Under the deck of a small wheeled robot, a cross plate has to tie two upright 3 mm side plates, with inner faces 100 mm apart, and prop the deck when a hand presses 100 N on its middle. Each side plate has a slot 3.3 wide and 6.3 high, centred 20 mm below the deck's underside and 12 mm behind the axle, and the wheels pull the plates apart there with 28 N. Round gearboxes reach 10 mm behind the axle, nuts and screw ends hang 5 mm below the deck at 9 mm either side of the middle, solder tags hang 2 mm down at 22 mm either side, and 1.5 mm leads must pass too; 1,000 a year.

The slot and the gearboxes both limit thickness: with its middle 12 mm behind the axle, a 3 mm sheet clears the gearboxes by 0.5 mm. Laser-cut acrylic suits that, and it can be cemented after annealing.

The plate fills the 100 mm between the sides and is 23 mm high, so its lower edge lines up with the tabs. These are 6 mm high and 3 mm long, flush with the outside of the side plates.

An opening 58 wide and 10 deep in the top edge clears the nuts and tags and leaves room for the leads. Its inner corners have a 3 mm radius to spread the stress.

The deck then bears on the two shoulders. Below the opening 13 mm is left, and the hand load gives 50 N x 22.5 mm / 84.5 mm³ = 13 MPa. The 28 N pull adds about 2 MPa.

The model, in CadQuery:

```python
"""Cross rib."""

import cadquery as cq

SHEET = 3
DECK_Z = 42  # underside
DECK_HALF = 50
RIB_BOTTOM = 19
RIB_TAB = 6
RIB_OPENING, RIB_OPENING_R = (58, 10), 3  # for the nuts, solder tags and leads under the deck

# Stands under the deck between the side plates, with a tab in each; y = 0 is its lower edge
height = DECK_Z - RIB_BOTTOM
tabs = cq.Workplane("XY").box(
    2 * (DECK_HALF + SHEET), RIB_TAB, SHEET, centered=(True, False, False)
)
opening = (
    cq.Workplane("XY", origin=(0, height, 0))
    .box(RIB_OPENING[0], 2 * RIB_OPENING[1], SHEET, centered=(True, True, False))
    .edges("|Z")
    .fillet(RIB_OPENING_R)
)
rib = (
    cq.Workplane("XY")
    .box(2 * DECK_HALF, height, SHEET, centered=(True, False, False))
    .union(tabs)
    .cut(opening)
)

result = rib
```
